All branch earth wires in a house's load center end on one terminal bar, screwed straight to the steel back of the box, which is painted.

Datum: the upper fixing screw and the face of the steel.

- Fixings: two M4 threads, 190.5 mm apart. Each has a drawn collar 5.5 mm across that stands 1.4 mm out of the sheet.
- Wires: 14 to 4 AWG, at least 18 ways, entered from the side and clamped from the front by the panel's M6 wire screws.
- Earth lug: a block 17 mm wide near the upper end. Two lips, 9.7 mm apart and 2 mm deep, hang down astride the bar, and an M4 countersunk screw from behind holds it.
- Room: up to 35 mm above the datum screw, where a conduit entry begins; 17 mm to either side of the centre line; 19 mm out from the steel.
- The joint to the box must stay metal to metal.

One aluminium section, sawn to 248 mm and then drilled and tapped in a jig, gives every way at the same cost per hole. 6101-T6 conducts well and holds a thread.

The section is 12.7 mm wide at the foot and 15.6 mm high, and narrows to 9.5 mm at the top, where the lug's lips pass. Cross bores of 6.5 mm take 4 AWG wire, about 5.9 mm across. They stand 9.525 mm apart, which leaves 3 mm between them. Above each bore, 5.3 mm of metal carries the M6 thread.

There are 26 places on that pitch. Two are the fixings, 20 pitches apart, and one is the lug's screw. The lug overlaps the tapped holes on either side of it, so 21 ways remain for wires.

The three fixing holes are countersunk from behind to 9.2 mm. At the fixings this clears the collars, so the bar lies flat on the steel. At the lug it hides the screw head. Tin plating protects the contact faces. The box's paint would still part the bar from the steel and foul the threads, and a fault current needs that path. Before the box is painted, a strip 14 mm by 250 mm under the bar must be masked and both M4 threads plugged.

The part in CadQuery (millimetres):

```python
"""Ground bar. z = 0 is the face of the steel; y runs up from the box's lower end, with the upper fixing screw at y = 487.825."""

import cadquery as cq

PITCH = 25.4
BAR_HIGH, BAR_WIDE, BAR_LAND, BAR_SHOULDER, GROOVE = 15.6, 12.7, 9.5, 7.5, (1.2, 2.9)
WAY, WAY_Z, WAY_PITCH = 6.5, 7, 3 * PITCH / 8  # for 14 to 4 AWG
GROUND_SPAN = (273.3, 521.3)
GROUND_PLACES = [516.4 - WAY_PITCH * i for i in range(26)]
GROUND_LUG_Y, GROUND_FIXINGS = GROUND_PLACES[1], (GROUND_PLACES[3], GROUND_PLACES[23])
GROUND_SCREWS = GROUND_PLACES[4:23] + GROUND_PLACES[24:]
GROUND_WAYS = [GROUND_PLACES[0], GROUND_PLACES[2], *GROUND_SCREWS]
M4_HOLE = 4.5
COLLAR_SINK = 9.2


def along_y(points, y0, y1):
    """A section drawn in x and z, extruded along y."""
    return cq.Workplane("XZ", origin=(0, y1, 0)).polyline(points).close().extrude(y1 - y0)


def symmetric(half):
    return half + [(-x, z) for x, z in reversed(half)]


def bar_section():
    wide, land = BAR_WIDE / 2, BAR_LAND / 2
    return symmetric([(wide, 0), (wide, GROOVE[0]), (land, GROOVE[0]), (land, GROOVE[1]), (wide, GROOVE[1]),
                      (wide, BAR_SHOULDER), (land, BAR_SHOULDER + 1), (land, BAR_HIGH)])


def terminal_bar(span, ways):
    bar = (
        along_y(bar_section(), *span)
        .edges("|Y")
        .filter(lambda e: round(e.Center().z, 3) in (0, BAR_SHOULDER, BAR_HIGH))
        .fillet(0.4)
    )
    bores = (
        cq.Workplane("YZ")
        .pushPoints([(y, WAY_Z) for y in ways])
        .circle(WAY / 2)
        .extrude(BAR_WIDE, both=True)
    )
    screws = (
        cq.Workplane("XY", origin=(0, 0, WAY_Z))
        .pushPoints([(0, y) for y in ways])
        .circle(3)
        .extrude(BAR_HIGH)
    )
    return bar.cut(bores).cut(screws)


result = (
    terminal_bar(GROUND_SPAN, GROUND_WAYS)
    .copyWorkplane(cq.Workplane("YX"))
    .pushPoints([(y, 0) for y in (*GROUND_FIXINGS, GROUND_LUG_Y)])
    .cskHole(M4_HOLE, COLLAR_SINK, 90)
)
```
